A lidar of 0.75 kg stands above the robot's hood and must not shake. Design the post that carries it.

Datum: the top of an aluminium foot plate, 84 mm square and 4 mm thick, with a 26 mm bore on the post's axis. The lidar sits on a round aluminium plate, 92 mm across and 4 mm thick, whose underside is 181 mm up on the axis and tips 2° forward. That plate has a 26 mm bore too, and the lidar's 6 mm lead runs down from one bore to the other. The lidar's centre of mass is about 231 mm up.

A 60 g camera mounts on the front, 20 mm ahead of the axis. Its flat foot is 28 mm wide, with two M3 screws at 98 and 136 mm up that reach 3 mm beyond the foot.

Driving shakes the robot up to about 30 Hz. A cover keeps rain off. 100 a year.

A square tube answers most of this at once: it is stiff both ways, gives the camera a flat face and hides the lead inside. The camera's face, 20 mm from the axis, makes it 40 mm square. It is stock 6063-T6 tube, sawn to length and welded to both plates.

The wall is 3 mm. That gives the M3 threads six turns, and the screws use the full depth. It leaves 34 mm inside for the lead.

Stiffness at the lidar, with the tube's rounded corners taken off, is 3 × 69,000 × 97,000 / 231³ = 1,630 N/mm. With 0.9 kg on top, the post alone swings at about 214 Hz, far above the 30 Hz of driving.

The foot is cut square. The top is cut at 2°, so it is 181 mm high on the axis and 1.4 mm lower in front than behind. The lidar's tilt is thus built in, without shims.

The model, in CadQuery:

```python
"""Mast."""

import math
import cadquery as cq

LIDAR_Z = 712
LIDAR_TILT = 2
TELE_Z = 644
MAST = 40
MAST_WALL = 3
MAST_PLATE = 4
TELE_BOLTS = [(0, TELE_Z + dz) for dz in (-19, 19)]
SHELF_Z = 523


def rounded(width, height, radius, length):
    return cq.Workplane("XY").rect(width, height).extrude(length).edges("|Z").fillet(radius)


LIDAR_PLANE = cq.Plane(
    origin=(0, 0, LIDAR_Z - MAST_PLATE - (SHELF_Z + MAST_PLATE)),
    xDir=(1, 0, 0),
    normal=(0, -math.sin(math.radians(LIDAR_TILT)), math.cos(math.radians(LIDAR_TILT))),
)
MAST_Z = SHELF_Z + MAST_PLATE

mast = rounded(MAST, MAST, 4, LIDAR_Z - MAST_Z + 9)
mast = mast.cut(rounded(MAST - 2 * MAST_WALL, MAST - 2 * MAST_WALL, 1, LIDAR_Z - MAST_Z + 9))
mast = mast.cut(cq.Workplane(LIDAR_PLANE).rect(2 * MAST, 2 * MAST).extrude(MAST))
mast = mast.cut(
    cq.Workplane("XZ", origin=(0, -MAST / 2, 0))
    .pushPoints([(x, z - MAST_Z) for x, z in TELE_BOLTS])
    .circle(3 / 2)
    .extrude(-MAST_WALL)
)

result = mast
```
